A radar head travels across a robot on this beam, which itself rides on two guide blocks, 27 mm wide, with M3 threads on 20 mm squares centred 182 mm either side of the middle. On its top stand a 15 mm guide rail, 245 mm long, with M3 screws every 40 mm from −100 to +100; four belt idlers, 16 mm across, on M4 screws 25 mm fore and aft and 171.6 mm either side; and two end stops on M4 screws 133 mm either side, while the belt's lower edge passes 3 mm above that surface and 10 mm rubber buffers need flat seats on both long edges. The head weighs 60 N and twists the beam with 9.1 N m; at mid-span it may turn no more than 0.15°, outdoors, and two beams are made a year.

Twist decides the section. An open plate resists it by the cube of its thickness.

- **Floor:** 60 mm wide, 10 thick. Half the torque over half the span gives 4.55 N m × 182 mm / (26 GPa × 18,000 mm⁴) = 0.0018 rad, or 0.10°. With 8 mm it would be 0.19°, too much. The 10 mm edge also seats the buffers.
- **Side walls:** 3 mm thick and 10 high. They do little against twist but roughly double the stiffness in bending.
- **Ends:** the walls stop 160 mm from the middle, because the idlers would run into them. The length of 393 mm covers both guide blocks.
- **Block screws:** sunk 3 mm, so that their heads lie flush under the belt.

For two a year I mill it from 6061 flat bar. All the holes are made from the channel's floor, so rail, idlers and blocks share one set-up. Bare 6061 stands the weather.

The model, in CadQuery:

```python
"""Bridge."""

import cadquery as cq

CLEAR = {3: 3.4, 4: 4.5, 5: 5.5, 6: 6.6, 20: 21}
COUNTERBORE_M3 = 6
BEAM_Y = 185
MGN12H_HOLES = 20
MGN15H_PITCH = 40
X_GUIDE_OFFSET = -3
Y_GUIDE_SCREWS = range(-100, 101, MGN15H_PITCH)
BRIDGE_W = 60
BRIDGE_L = 393
BRIDGE_FLOOR = 10
BRIDGE_H = 20
BRIDGE_WALL = 3
BRIDGE_WALL_L = 320
BRIDGE_SEAT = 7
IDLER_D = 12
H_BELT_T = 1.4
BELT_R = (IDLER_D + H_BELT_T) / 2
CORNER_IDLER_X = 25
CORNER_IDLER_Y = BEAM_Y - 2 * BELT_R
END_BUFFER_H = 6
HEAD_Y = -45
Y_RANGE = (-45, 135)
ANGLE_W = 54
GUSSET_T = 3
STOP_POST_D = 14
Y_STOP = HEAD_Y + Y_RANGE[1] + ANGLE_W / 2 + GUSSET_T + END_BUFFER_H + STOP_POST_D / 2


def corners(w, h=None, at=(0, 0)):
    return [(at[0] + i * w / 2, at[1] + j * (h or w) / 2) for i in (-1, 1) for j in (-1, 1)]


BRIDGE_SCREWS = [p for s in (-1, 1) for p in corners(MGN12H_HOLES, at=(0, s * (BEAM_Y + X_GUIDE_OFFSET)))]
CORNER_IDLERS = corners(2 * CORNER_IDLER_X, 2 * CORNER_IDLER_Y)
Y_STOPS = [(0, -Y_STOP), (0, Y_STOP)]

result = (
    cq.Workplane("XY")
    .rect(BRIDGE_W, BRIDGE_L)
    .extrude(BRIDGE_FLOOR)
    .faces(">Z")
    .workplane(origin=(0, 0, BRIDGE_FLOOR))
    .tag("floor")
    # the walls stop short of the ends: room for the idlers
    .rarray(BRIDGE_W - BRIDGE_WALL, 1, 2, 1)
    .rect(BRIDGE_WALL, BRIDGE_WALL_L)
    .extrude(BRIDGE_H - BRIDGE_FLOOR)
    .workplaneFromTagged("floor")
    .pushPoints(BRIDGE_SCREWS)
    .cboreHole(CLEAR[3], COUNTERBORE_M3, BRIDGE_FLOOR - BRIDGE_SEAT)
    .workplaneFromTagged("floor")
    .pushPoints(CORNER_IDLERS + Y_STOPS)
    .hole(4)
    .workplaneFromTagged("floor")
    .pushPoints([(0, y) for y in Y_GUIDE_SCREWS])
    .hole(3)
)
```
